We need the red lever handle of a door-mounted main switch, 20,000 a year. Datum: the legend plate's face, heights outward, and the shaft axis; x runs along the lever.

- Shaft: 8 mm square, the corner toward +x and +y bevelled 1.8 mm, ending at 25.5 mm with an M4 thread.
- Frame: a ring 37 mm across, up to height 5.5, with a 17.1 mm bore from there down to -4.4, sealed by a 14 x 2 mm O-ring on the handle. Stops up to height 10.5 must be met by a part of the handle at x = -13.3.
- Lock slider: flush in the front, pressed in 12 mm. Its strip is 7.4 mm wide and runs to x = 24. It drives a 5 mm pin at x = -13.3, returned by a spring 6.7 mm across. Its stem round the pin is 13 mm wide and reaches 17.2 mm from the axis; a barbed leg, 5 mm wide at x = 14 to 15.6, catches behind a ledge at height 25.5.
- One to three padlock shackles of 4 to 8 mm pass across the handle in front of the pressed slider.

Switching takes about 4.2 Nm; a hand may apply 15 Nm. Reach at most 110 mm, height at most 65 mm.

A handle that insulates and takes 15 Nm suits PA6-GF30, moulded in red. The lever reaches 98 mm from the axis, so 4.2 Nm needs about 50 N at 85 mm.

The padlock slot is 29 x 8.5 mm; three 8 mm shackles need 24 mm. Across it a channel open to the front guides the slider, with a well for its spring and a bore for the pin. The boss round that bore also meets the frame's stops, so the load enters close to the pin.

The shaft's socket grips over 11 mm. Its flats are relieved in the middle, so the corners drive, where the lever arm is longest. The bevelled corner sets the pointer.

The spigot carries the O-ring behind an 18° lead-in, and a recess at the shaft's end holds the ring that seals the screw. The lever is cored from behind, with 3.8 mm sides and three ribs. A 2.5 mm hole in the heel lets a pin release the slider.

CAD program (CadQuery, mm):

```python
"""Handle. z = 0 is the face of the legend plate; the pointer is toward -x."""

from math import cos, radians, sin, tan
import cadquery as cq

DRAFT = 0.6
WALL = 2.5
RIB = 1.5
SLOPE = tan(radians(DRAFT))
CORNER_R = 1.2
GUIDE_R = 0.6
HOUSING_DEPTH = 52
SHAFT = 8
SHAFT_R = 0.5
SHAFT_KEY = 1.8
SOCKET, SOCKET_GRIP, SOCKET_RELIEF = SHAFT + 0.1, 11, 3.6  # the socket is parallel where it grips
COVER_T = 3
GASKET_FITTED = 1.7
FRAME_Z = HOUSING_DEPTH + COVER_T + GASKET_FITTED
LEGEND_T = 2
LEGEND_SEAT = 5.8
FACE = FRAME_Z + LEGEND_SEAT + LEGEND_T
SEAL_D = 14
BORE_D = 17.1
BORE_FLOOR = 3.4
SEAL_SEAT = 3
LEAD_ANGLE = 18
SPIGOT_LEAD = 1
LEAD_R = 0.3
GLAND_D = 6.7
GLAND_DEPTH = 0.8
HUB_R, HUB_TOP_R, HUB_Z, HANDLE_H = 22.3, 17.5, 1.5, 54
GRIP_W, GRIP_DRAFT, LEVER_L, LEVER_Z, HEEL, HEEL_FOOT = 18.2, 1.5, 98, 37, 24.5, HUB_R + 0.1
SCOOP_R, SCOOP_Z = 16, 29.5
ROOT_R, LEVER_WALL = 3, 3.8
SLOT_X, SLOT_L, SLOT_W, SLOT_Z = 10.5, 29, 8.5, 46.4
HEAD_X, HEAD_T, NOTCH_X, PUSH = -9, 4, -5.5, 12
NOTCH_Z = HANDLE_H - HEAD_T - PUSH
STRIP_W, STRIP_T, STRIP_END, STEM_R, STEM_W = 7.4, 2.5, 24, 17.2, 13
STEM_Z = 34
WEB_END = 21.7
LEG_X = 14
LEG_T = 1.6
LEG_W = 5
BARB = 0.9
SOCKET_END, SCREW_SEAT, LOCK_SEAT, RELEASE_D, RELEASE_Z = 25.5, 28.5, 13, 2.5, 23.5
PIN_X = -13.3
PIN_D = 5
PIN_Z = 6
PIN_BLOCK = 12
LOCK_SPRING = (0.6, 6.7, 9, 27, STEM_Z - LOCK_SEAT)


def loft(first, last):
    return cq.Workplane(obj=cq.Solid.makeLoft([first, last], True))


def along_x(z, x0, x1, width, radius=0):
    """A rectangle between its ends, at the level z."""
    core = cq.Workplane(origin=((x0 + x1) / 2, 0, z)).rect(x1 - x0 - 2 * radius, width - 2 * radius)
    return core.offset2D(radius) if radius else core


def bar(z, height, x0, x1, width, radius=0, taper=-DRAFT):
    """A rectangle extruded with draft; it widens unless the taper is positive."""
    grow = -abs(height) * tan(radians(taper))
    end_radius = radius + grow if radius else 0
    return loft(
        along_x(z, x0, x1, width, radius).val(),
        along_x(z + height, x0 - grow, x1 + grow, width + 2 * grow, end_radius).val(),
    )


def rod(z, height, radius, x=0, taper=-DRAFT):
    """A circle extruded with draft; it widens unless the taper is positive."""
    grow = -abs(height) * tan(radians(taper))
    return cq.Workplane(
        obj=cq.Solid.makeCone(radius, radius + grow, abs(height), cq.Vector(x, 0, z), cq.Vector(0, 0, height))
    )


def keyed_square(size):
    """Section of the shaft and its socket: one corner is bevelled, so the handle fits in one position only."""
    half = size / 2
    return [(-half, -half), (half, -half), (half, half - SHAFT_KEY), (half - SHAFT_KEY, half), (-half, half)]


def keyed_section(size, z):
    """The same with the drawn bar's round corners."""
    outline = cq.Wire.makePolygon([cq.Vector(x, y, z) for x, y in keyed_square(size)], close=True)
    corners = [v for v in outline.Vertices() if min(v.X, v.Y) < 0.01 - size / 2]
    return outline.fillet2D(SHAFT_R, corners)


def hub_cone(inset=0):
    return cq.Workplane(
        obj=cq.Solid.makeCone(HUB_R - inset, HUB_TOP_R - inset, HANDLE_H - HUB_Z, cq.Vector(0, 0, HUB_Z))
    )


def grip_half(z):
    return GRIP_W / 2 + (HANDLE_H - z) * tan(radians(GRIP_DRAFT))


def scoops(inset=0):
    """The room on both sides of the grip: a flat flank that runs out into the hub on a radius."""
    start = (grip_half(SCOOP_Z) - inset, SCOOP_Z)
    top = (grip_half(HANDLE_H + 1) - inset, HANDLE_H + 1)
    radius = SCOOP_R + inset

    def on_arc(turn):
        angle = radians(180 + GRIP_DRAFT + turn)
        return (
            start[0] + radius * (cos(radians(GRIP_DRAFT)) + cos(angle)),
            start[1] + radius * (sin(radians(GRIP_DRAFT)) + sin(angle)),
        )

    return (
        cq.Workplane("YZ")
        .moveTo(*start)
        .threePointArc(on_arc(44), on_arc(88))
        .lineTo(on_arc(88)[0], top[1])
        .lineTo(*top)
        .close()
        .extrude(2 * HUB_R, both=True)
        .mirror("XZ", union=True)
    )


def slider_room():
    """Channel, stem pocket and spring well, all open to the front."""
    strip_z = HANDLE_H - STRIP_T - PUSH - 0.3
    strip_w = STRIP_W + 0.1 + 2 * (strip_z - SCREW_SEAT) * SLOPE
    return (
        bar(SCREW_SEAT, HANDLE_H + 1 - SCREW_SEAT, HEAD_X - 3, WEB_END + 0.2, STRIP_W + 0.1, 1.4)
        .union(bar(strip_z, HANDLE_H + 1 - strip_z, HEAD_X - 3, STRIP_END + 0.2, strip_w, 1.4))
        .faces("<Z")
        .edges()
        .fillet(GUIDE_R)
        .union(rod(SCREW_SEAT, GUIDE_R, STRIP_W / 2 - 0.1))  # a flat seat for the handle screw
        .union(stem_room(0.1))
        .union(rod(LOCK_SEAT, NOTCH_Z + 1 - LOCK_SEAT, LOCK_SPRING[1] / 2 + 0.2, PIN_X))
    )


def stem_room(play):
    """Room for the slider's stem, with the keyway in its nose."""
    z, height = STEM_Z - PUSH - 0.3, HANDLE_H - STEM_Z
    keyway = along_x(z, -HUB_R, 0.9 - STEM_R - play, 2.8 - 2 * play).extrude(height, taper=DRAFT)
    return (
        rod(z, height, STEM_R + play)
        .intersect(bar(z, height, -HUB_R, HEAD_X - 0.5 + play, STEM_W + 2 * play))
        .cut(keyway)
    )


def hub_room():
    """The hollow behind the hub, round the socket, the lock and the channel."""
    column = along_x(HUB_Z, 0, HEEL_FOOT - 1.8, 2 * grip_half(HUB_Z) - 4.6, CORNER_R).extrude(NOTCH_Z, taper=DRAFT)
    above = cq.Workplane(origin=(0, 0, NOTCH_Z - 2)).rect(4 * HUB_R, 4 * HUB_R).extrude(HANDLE_H)
    return (
        hub_cone(WALL)
        .cut(scoops(2))
        .union(column)
        .cut(above)
        .cut(bar(SOCKET_END, NOTCH_Z, -HUB_R, HUB_R, STRIP_W + 3.4))
        .cut(bar(STEM_Z - PUSH - 2.3, NOTCH_Z, -HUB_R, HEAD_X + 1.6, STEM_W + 4.4))
        # The boss round the lock pin
        .cut(bar(PIN_Z + 0.2, NOTCH_Z, -HUB_R, 0, PIN_D + 4))
        .cut(rod(PIN_Z + 0.2, NOTCH_Z, PIN_BLOCK / 2, PIN_X))
    )


def heel():
    """The column under the lever's root, with its sides in line with the grip's."""
    return loft(
        along_x(HUB_Z, 0, HEEL_FOOT, 2 * grip_half(HUB_Z)).val(),
        along_x(LEVER_Z, 0, HEEL, 2 * grip_half(LEVER_Z)).val(),
    )


def lever_room(wall):
    """The lever's core, parted by ribs, with round floors and corners."""
    half = grip_half(LEVER_Z)
    height = HANDLE_H - LEVER_Z - WALL
    end = LEVER_L - half
    room = (
        cq.Workplane(origin=(0, 0, LEVER_Z))
        .moveTo(HEEL + wall, wall - half)
        .lineTo(end, wall - half)
        .threePointArc((LEVER_L - wall, 0), (end, half - wall))
        .lineTo(HEEL + wall, half - wall)
        .close()
        .extrude(height, taper=DRAFT)
    )
    for i in (-1, 0, 1):
        x = (HEEL + LEVER_L) / 2 + i * (LEVER_L - HEEL) / 4
        room = room.cut(bar(LEVER_Z, height, x - RIB / 2, x + RIB / 2, GRIP_W))
    # The round end runs smoothly into the sides, so the edges there stay as they are
    return room.edges("not <Z").filter(lambda edge: abs(edge.Center().x - end) > 0.01).fillet(CORNER_R)


def padlock_openings():
    reach = GRIP_W / 2 + 2
    grow = 2 * reach * SLOPE
    slot = (
        cq.Workplane("XZ", origin=(SLOT_X, 0, SLOT_Z))
        .slot2D(SLOT_L, SLOT_W)
        .workplane(offset=reach)
        .slot2D(SLOT_L + grow, SLOT_W + grow)
        .loft(ruled=True)
    )
    x0, x1, z0, z1 = HEAD_X - 0.1, NOTCH_X, NOTCH_Z + 0.15, HANDLE_H - 3.5
    notch = (
        cq.Workplane("XZ", origin=((x0 + x1) / 2, 0, (z0 + z1) / 2))
        .rect(x1 - x0, z1 - z0)
        .workplane(offset=reach)
        .rect(x1 - x0 + grow, z1 - z0 + grow)
        .loft(ruled=True)
    )
    return slot.union(notch).mirror("XZ", union=True)


spigot_end = FRAME_Z + BORE_FLOOR - FACE

handle = (
    hub_cone()
    .cut(scoops())
    .edges()
    .filter(lambda edge: edge.geomType() not in ("LINE", "CIRCLE"))
    .fillet(1.2)
    .union(heel())
)
lever = (
    cq.Workplane(origin=(LEVER_L / 2, 0, LEVER_Z))
    .slot2D(LEVER_L, 2 * grip_half(LEVER_Z))
    .extrude(HANDLE_H - LEVER_Z, taper=GRIP_DRAFT)
)
handle = (
    handle.union(lever)
    .edges(cq.selectors.NearestToPointSelector((HEEL, 0, LEVER_Z)))
    .fillet(ROOT_R)
    .cut(bar(NOTCH_Z, HANDLE_H, -2 * HUB_R, HEAD_X, 2 * HUB_R))
    .edges(">Z")
    .filter(lambda edge: edge.Center().x > 0)
    .fillet(1.2)
    .cut(hub_room())
)

# Spigot with the seal's seat and the shaft's socket
seal_seat = (
    cq.Workplane("XZ")
    .polyline(
        [
            (0, spigot_end),
            (SEAL_D / 2 - SPIGOT_LEAD * tan(radians(LEAD_ANGLE)), spigot_end),
            (SEAL_D / 2 + SPIGOT_LEAD * SLOPE, spigot_end + SPIGOT_LEAD),
            (SEAL_D / 2 + SEAL_SEAT * SLOPE, spigot_end + SEAL_SEAT),
            (0, spigot_end + SEAL_SEAT),
        ]
    )
    .close()
    .revolve(360, (0, 0, 0), (0, 1, 0))
    .edges("%CIRCLE and (not >Z)")
    .fillet(LEAD_R)
)
handle = handle.union(rod(spigot_end + SEAL_SEAT, SCREW_SEAT - spigot_end + 5, BORE_D / 2 - 0.12)).union(seal_seat)

# the flats are relieved between the lands that drive
relief = bar(SOCKET_END, spigot_end - SOCKET_END, -SOCKET / 2 - 1, SOCKET / 2 + 1, SOCKET_RELIEF, 0.8)
handle = (
    handle.cut(relief.union(relief.rotate((0, 0, 0), (0, 0, 1), 90)))
    .edges(cq.selectors.BoxSelector((-6, -6, SOCKET_END - 0.1), (6, 6, SOCKET_END + 0.1), boundingbox=True))
    .fillet(GUIDE_R)
)
grip = cq.Solid.extrudeLinear(keyed_section(SOCKET, SOCKET_END), [], cq.Vector(0, 0, -SOCKET_GRIP))
handle = handle.cut(cq.Workplane(obj=grip))
entry_depth = SOCKET_END - SOCKET_GRIP - spigot_end
entry = keyed_section(SOCKET + 0.1, SOCKET_END - SOCKET_GRIP)
entry_end = entry.offset2D(entry_depth * SLOPE, "intersection")[0].moved(cq.Location(cq.Vector(0, 0, -entry_depth)))
handle = handle.cut(loft(entry, entry_end))

# A ring on the shaft's end seals the screw hole
handle = handle.cut(cq.Workplane(origin=(0, 0, SOCKET_END)).circle(GLAND_D / 2).extrude(GLAND_DEPTH))

# A pin through the heel frees the slider's barb, and so the handle screw
handle = handle.cut(
    cq.Workplane("YZ", origin=(HUB_R - WALL, 0, RELEASE_Z)).circle(RELEASE_D / 2).extrude(2 * WALL)
)

handle = (
    handle.cut(slider_room())
    .cut(rod(SCREW_SEAT, SOCKET_END - SCREW_SEAT, 2.25, taper=DRAFT))
    .cut(
        bar(
            SCREW_SEAT,
            SOCKET_END - SCREW_SEAT,
            LEG_X - BARB,
            LEG_X + LEG_T + 0.15,
            LEG_W + 0.6,
            taper=DRAFT,
        )
    )
    .cut(rod(LOCK_SEAT, PIN_Z - LOCK_SEAT, PIN_D / 2 + 0.15, PIN_X, taper=DRAFT))
    .cut(padlock_openings())
)
rims = [
    cq.selectors.BoxSelector(
        (SLOT_X - SLOT_L / 2 - 0.5, side * GRIP_W / 2, SLOT_Z - SLOT_W / 2 - 0.5),
        (SLOT_X + SLOT_L / 2 + 0.5, side * (GRIP_W / 2 + 1), SLOT_Z + SLOT_W / 2 + 0.5),
        boundingbox=True,
    )
    for side in (-1, 1)
]
handle = handle.edges(rims[0] + rims[1]).fillet(0.6)

# The lever is cored between ribs
handle = handle.cut(lever_room(LEVER_WALL))

result = handle
```
